Each folding door of a robot guard needs a catch under its bottom rail for a lock bolt and a holding magnet. Datum is the rail's underside, on its centre line, at the middle of a 65 mm gap between the lock's body and its horn. The 10 mm bolt comes along the rail from the lock's body, 18 mm down, and enters a coded bush, M16 x 1.5 and 15 mm long, that must sit flush. The pot magnet, 36 mm across, is centred 30 mm down and 6 mm away from the lock's body; its face stands 10 mm from the centre line, on the table's side. The lock's base is 51 mm down. The rail has an 8 mm slot for M6 nuts. A pull of 2,000 N must hold. Left and right doors mirror each other; 80 a year.

The magnet decides the material: the catch has to be steel, so it is a milled S235 block, zinc-plated.

It is 60 mm long, which leaves 2.5 mm each side in the 65 mm gap. The door can then close freely, but can't be dragged sideways off the bolt. At 26 mm wide its face stands 13 mm from the centre line, so a half-round seat of 38 mm at the lower edge, 3 mm deep, meets the magnet at 10 mm. The same seat is cut in both faces, and one part serves both doors.

The block is 30 mm deep. The M16 x 1.5 thread 18 mm down keeps 4 mm of metal below it, and it is 17.5 mm deep, so the 15 mm bush screws in flush. Two M6 screws, 24 mm apart, go up into the rail's slot. Their heads are sunk 20 mm, which leaves 10 mm under them for short screws.

The model, in CadQuery:

```python
"""Door keeper, drawn upside down: z = 0 is the rail's underside, z points down, and x points toward the lock's body."""

import cadquery as cq

CLEAR = {6: 6.6}
HEAD_BORE = {6: 11}

TABLE_H = 850
DOOR_Z = TABLE_H + 10
BUMPER_D = 36
MAGNET_X = 104
KEEPER_SIZE, KEEPER_X, KEEPER_SINK = (60, 26, 30), 98, 3  # KEEPER_X: from the table's middle when the door is shut
TAG_L = 15
BOLT_Z = TABLE_H - 8
THREAD_M, THREAD_PITCH, THREAD_DEPTH = 16, 1.5, TAG_L + 2.5


def make_door_keeper():
    length, width, height = KEEPER_SIZE
    keeper = (
        cq.Workplane("XY")
        .box(length, width, height, centered=(True, True, False))
        .edges("|Z")
        .fillet(2)
        .faces(">Z")
        .workplane(origin=(-10, 0, height))
        .pushPoints([(12, 0), (-12, 0)])
        .cboreHole(CLEAR[6], HEAD_BORE[6], height - 10)
    )

    # A round seat in each side
    for side in (1, -1):
        seat = (
            cq.Workplane("XZ", origin=(KEEPER_X - MAGNET_X, side * width / 2, height))
            .circle((BUMPER_D + 2) / 2)
            .extrude(side * KEEPER_SINK)
        )
        keeper = keeper.cut(seat)

    # A blind thread is drilled three pitches deeper
    mouth = cq.Workplane("YZ", origin=(length / 2, 0, DOOR_Z - BOLT_Z))
    thread = mouth.circle(THREAD_M / 2).extrude(-THREAD_DEPTH)
    core = mouth.circle((THREAD_M - THREAD_PITCH) / 2).extrude(-(THREAD_DEPTH + 3 * THREAD_PITCH))
    return keeper.cut(thread).cut(core)


result = make_door_keeper()
```
